- The rounded lower front of an airship gondola, which closes the bow below the windscreens.
- Datum: vertical axis of the round bow, at the outer face of the bottom skin.
- Shape to meet: the gondola's half section turned half a circle about that axis. It is flat to 500 mm radius, then radius 480 through 83°, straight 560, and radius 480 through 16° more.
- Neighbours: the bottom skins end at the bow's axis station. The upper bow skin's lower edge is 1,111 mm up. Both leave 20 mm to lap over from outside.
- Load: air pressure of up to 383 Pa. No ribs behind it.
- Sun, rain, frost.
- Two a year.

The surface curves two ways, so rolled sheet cannot make it, and two pieces a year cannot pay for a press tool. I lay glass cloth by hand over a form. The form side is the inside, which is the side that must fit the skins.

The shell is 3 mm thick because nothing stands behind it. Its flattest part is half a disc, 1 m across. Taken as a whole clamped disc of 15 GPa, it would move about 10 mm at 383 Pa by bending alone. That is over three times its thickness, so it also stretches, and with its rim held it moves about 5 mm. Half the thickness would have an eighth of the stiffness in bending, and would move about 7 mm.

It laps 20 mm over the bottom skins and over the bow skin, with 0.1 mm left for glue. Back and top are open, so it comes off its form forwards although the side leans in again near the top edge.

The model, in OpenSCAD:

```openscad
// Chin. z counts from the ground: the brief's datum is on the Z axis at z = KEEL_Z. +y is forward.

$fn = 240;

KEEL_Z = 1030;
LAP = 20;
BOTTOM_W = 500;
BILGE_R = 480;
FLARE = 7;
FLANK = 560;
TUMBLE = 9;
CHIN_T = 3;
BOND = 0.1;

// A step of a run: an arc that turns left (+) or right (-).
function arc(radius, turn) = [radius * abs(turn) * PI / 180, turn];

// A spot is [u, v, heading]. This is the spot one step further on, and so far to its left.
function ahead(spot, length, turn = 0, left = 0) =
    let (
        chord = turn == 0 ? length : 2 * length / (turn * PI / 180) * sin(turn / 2),
        middle = spot[2] + turn / 2,
        end = spot[2] + turn
    )
    [spot[0] + chord * cos(middle) - left * sin(end),
     spot[1] + chord * sin(middle) + left * cos(end),
     end];

// A run is a first spot and steps of [length, turn]: straights and arcs, each tangent to the last.
function spots(start, steps, i = 0) =
    i == len(steps)
        ? [start]
        : concat([start], spots(ahead(start, steps[i][0], steps[i][1]), steps, i + 1));

// The points along a run, or along its parallel.
function points_of(run, left = 0) =
    let (found = spots(run[0], run[1]), first = ahead(run[0], 0, 0, left))
    concat(
        [[first[0], first[1]]],
        [for (i = [0 : len(run[1]) - 1])
            let (step = run[1][i], n = max(1, ceil(abs(step[1]) * $fn / 360)))
            for (k = [1 : n])
                let (p = ahead(found[i], step[0] * k / n, step[1] * k / n, left))
                [p[0], p[1]]]
    );

function section(lap) = [
    [0, KEEL_Z, 0],
    [[BOTTOM_W, 0], arc(BILGE_R, 90 - FLARE), [FLANK, 0], arc(BILGE_R, FLARE + TUMBLE), [lap, 0]]
];

SECTION = section(LAP);
WAIST = spots(SECTION[0], SECTION[1])[5];

// The area between a run's parallel and the Z axis.
module closed(run, left) {
    points = points_of(run, left);
    polygon(concat(points, [[0, points[len(points) - 1][1]]]));
}

// What the chin encloses: half a turn about Z toward +y, and a lap over the skins.
module chin_body(left, past = 0) {
    run = section(LAP + 1 + past);
    hull() {
        rotate_extrude(angle = 180)
            closed(run, left);
        rotate([90, 0, 0])
            linear_extrude(LAP + past) {
                closed(run, left);
                mirror([1, 0]) closed(run, left);
            }
    }
}

module chin() {
    room = 3000;
    difference() {
        chin_body(-BOND - CHIN_T);
        chin_body(-BOND, 5);
        translate([-room / 2, -room / 2, WAIST[1]])
            cube([room, room, 100]);
    }
}

chin();
```
